The road wheels of a 26 kg inspection robot need a tyre that can't go flat. The rim is 120 across with 92 between two lips, each 2 high. A soft closed-cell foam ring, 178 across and 88 wide with rounded shoulders, fills the space and carries the load. The axle sits 95 above the floor. A moving track passes 60 to one side of the wheel's middle plane. Each tyre carries about 65 N standing and 1,300 N when it drops off a 100 mm kerb, for which it should give some 10 mm. It scrubs sideways whenever the robot turns on the spot. Wet concrete, gravel, grass and frost; 80 a year.

The foam does the springing, so the rubber only needs to grip, wear well and stay supple. Natural rubber does that, also in frost.

The carcass is 1.8 mm thick and open towards the rim, so it bends with the foam instead of stiffening it. It is 92 wide and sits between the rim's lips, where it is glued. The shoulders have a 20 mm radius.

Lugs 4 mm high bring the radius to 95. There are four rows of 20, each lug 13 long, and every second row is shifted by half a pitch so that one lug takes over from the next. The outer rows wrap round the shoulders and grip while the robot scrubs round. They end 48 from the middle, 12 clear of the track.

The tyre is pressed between four tread segments and over a core. The thin carcass stretches enough to be stripped off it.

The part in build123d (millimetres):

```python
"""Tyre."""

from build123d import *

AXLE_Z = 95
WHEEL_D = 2 * AXLE_Z
TYRE_W = 92
TYRE_WALL = 1.8
TYRE_SHOULDER = 20
LUGS, LUG_H, LUG_L, LUG_ROWS = 20, 4, 13, [(-48, -25), (-22, -1.5), (1.5, 22), (25, 48)]
WHEEL_RIM_D = 120


def tyre_section(grow):
    """The carcass from the rim outward, grown or shrunk by so much."""
    with BuildSketch(Plane.XZ) as s:
        with Locations((WHEEL_RIM_D / 2, 0)):
            Rectangle((WHEEL_D - WHEEL_RIM_D) / 2 - LUG_H + grow, TYRE_W + 2 * grow, align=(Align.MIN, Align.CENTER))
        fillet(s.vertices().group_by(Axis.X)[-1], TYRE_SHOULDER + grow)
    return s.sketch


with BuildPart() as p:
    for row, (low, high) in enumerate(LUG_ROWS):
        with BuildSketch(Plane.XY.offset(low)):
            with PolarLocations(WHEEL_D / 2 + 1, LUGS, 90 + 180 / LUGS * (row % 2)):
                Rectangle(TYRE_SHOULDER + 2, LUG_L, align=(Align.MAX, Align.CENTER))
        extrude(amount=high - low)
    revolve(tyre_section(LUG_H), Axis.Z, mode=Mode.INTERSECT)
    revolve(tyre_section(0), Axis.Z)
    revolve(tyre_section(-TYRE_WALL), Axis.Z, mode=Mode.SUBTRACT)

result = p.part
```
